In a small legged robot, each servo turns a printed fork. One side of the fork sits on the servo's horn, on studs only 1.5 mm high. The other side needs a pivot in the servo's back, and that pivot is this part. 120 a year.

Measured from the servo's back face, along the axis:

- the servo has a plain hole, 4 mm across and 4 mm deep;
- the fork's side begins 2.1 mm away, is 2.4 mm thick and has a reamed 5 mm hole;
- nothing may stand out beyond the fork.

What it must do:

- go in from outside, after the fork is in place;
- turn with the fork and run dry in the servo's plastic, through 140° at most;
- carry 18 N sideways;
- stop the fork from moving more than about 0.2 mm toward the servo, or the studs leave the horn;
- come out again for repair.

A dry pivot in plastic suits acetal, and every feature is round about one axis, so the pin is turned from bar in one chucking.

The journal is 3.95 mm across and 3.5 mm long, 0.05 mm loose in the servo's hole. At 18 N it bears 18 / (3.95 × 3.4) = 1.3 MPa. Next comes a collar 4.9 mm across and 1.2 mm long, which still passes through the fork's 5 mm hole. It stands 0.1 mm off the servo's back, so the fork can move only that far before it bears, and the studs stay in the horn.

The head is 5.03 mm across, a light press fit, and ends flush with the fork. Between collar and head is a groove 0.75 mm wide for a 4 mm E-clip, which bears on the fork's inner face. It holds the pin if the press fit relaxes, and it pulls off for repair. The head is flush and gives no grip, so an M2.5 screw, turned a few millimetres into the 2 mm bore, then draws the pin.

At the groove, bending is 18 N × 3.7 mm on a 4 mm section with a 2 mm bore, about 11 MPa.

CAD program (CadQuery, mm):

```python
"""Idler pin. Its head is a light press fit in a fork, and an E-clip in its groove locks it there. Its journal, toward +z, turns in the back of the servo. z = 0 is the collar's face toward the servo, 0.1 mm off the servo's back."""

import cadquery as cq

TIGHT = 0.03  # the head's press fit in the fork's reamed hole, on the diameter
LEAD_IN = 0.3
SERVO_HALF = 13.5
CHEEK_TOP = 18
IDLER_D, IDLER_JOURNAL, IDLER_DEPTH = 5, 3.95, 3.5
IDLER_SEAT = SERVO_HALF + 0.1  # its collar bears on the servo's back, so the studs can't leave the horn
IDLER_HEAD = CHEEK_TOP - IDLER_SEAT
IDLER_COLLAR, IDLER_BORE = (4.9, 1.2), 2  # the collar's diameter and length
CLIP_BORE = 4
CLIP_T = 0.7
CLIP_GROOVE = CLIP_T + 0.05

collar_d, collar_l = IDLER_COLLAR
pin = (
    cq.Workplane("XY")
    .circle(IDLER_JOURNAL / 2)
    .extrude(IDLER_DEPTH)
    .faces(">Z")
    .edges()
    .chamfer(LEAD_IN)
    .faces("<Z")
    .workplane()
    .circle(collar_d / 2)
    .extrude(collar_l)
    .faces("<Z")
    .workplane()
    .circle(CLIP_BORE / 2)
    .extrude(CLIP_GROOVE)
    .faces("<Z")
    .workplane()
    .circle((IDLER_D + TIGHT) / 2)
    .extrude(IDLER_HEAD - collar_l - CLIP_GROOVE)
    .faces("<Z")
    .workplane()
    .hole(IDLER_BORE)
)

result = pin
```
